- Holds the top of a suspension spring in a delivery robot, and carries the rubber stop that ends the wheel's upward travel.
- Datum: underside of a 25 mm wide aluminium frame tube, to which the seat is welded; it hangs down from there.
- Spring: 44 mm outside, 3.2 mm wire, pushing with 103 N. Its upper end sits 5 mm below the datum.
- The spring's lower end rides on a rocking arm and tilts up to 4.5° either way.
- Rubber stop: 20 mm high, 20 mm across, with an M6 × 18 stud.
- The part that strikes the stop rests 100 mm below the datum and may rise about 25 mm before contact.
- A hard bump puts about 700 N through the stop.
- 120 a year, used indoors.

Everything here is round and on one axis, so I turn it from 6061 bar, which also welds to the tube.

The length follows from the travel: 100 mm, less 25 mm of free rise and 20 mm of rubber, leaves 55 mm. Of this, 5 mm is a flange of 46 mm diameter, which covers the whole 44 mm spring.

The spring is 37.6 mm inside. A 36.8 mm shoulder, 6 mm high, centres its end coil. A taper then leads the spring on and brings the spigot down to 26.8 mm. That leaves more than 5 mm all round, so the coils don't rub when the lower end tilts.

The stop's stud screws into the spigot's end. I tap 21 mm deep for 18 mm of stud, so that the rubber seats before the thread runs out. At 700 N the spigot sees little more than 1 MPa; its diameter is there to guide the spring.

CAD program (FreeCAD, mm):

```python
"""Upper spring seat, drawn upside down: z = 0 is the face welded to the tube's underside, and +z points down in the robot."""

import FreeCAD as App
import Part
from FreeCAD import Vector

SEAT_D = 46
SEAT_T = 5
SPIGOT_D = 36.8
HIGH_SPIGOT = 50
HIGH_SEAT_THREAD = 21
PITCH = {2: 0.4, 3: 0.5, 4: 0.7, 5: 0.8, 6: 1, 8: 1.25, 12: 1.75}


def blind_threads(shape, top, d, depth):
    """Tapped to depth, and drilled three pitches further."""
    drilled = depth + 3 * PITCH[d]
    thread = Part.makeCylinder(d / 2, depth, Vector(0, 0, top - depth))
    drill = Part.makeCylinder(round(d - PITCH[d], 1) / 2, drilled, Vector(0, 0, top - drilled))
    return shape.cut(thread).cut(drill)


def spring_seat(spigot):
    flange = Part.makeCylinder(SEAT_D / 2, SEAT_T)
    shoulder = Part.makeCylinder(SPIGOT_D / 2, 6, Vector(0, 0, SEAT_T))
    taper = Part.makeCone(SPIGOT_D / 2, (SPIGOT_D - 10) / 2, 10, Vector(0, 0, SEAT_T + 6))
    nose = Part.makeCylinder((SPIGOT_D - 10) / 2, spigot - 16, Vector(0, 0, SEAT_T + 16))
    return flange.multiFuse([shoulder, taper, nose]).removeSplitter()


def make_upper_spring_seat():
    seat = spring_seat(HIGH_SPIGOT)
    return blind_threads(seat, SEAT_T + HIGH_SPIGOT, 6, HIGH_SEAT_THREAD)


result = make_upper_spring_seat()
Part.show(result)
```
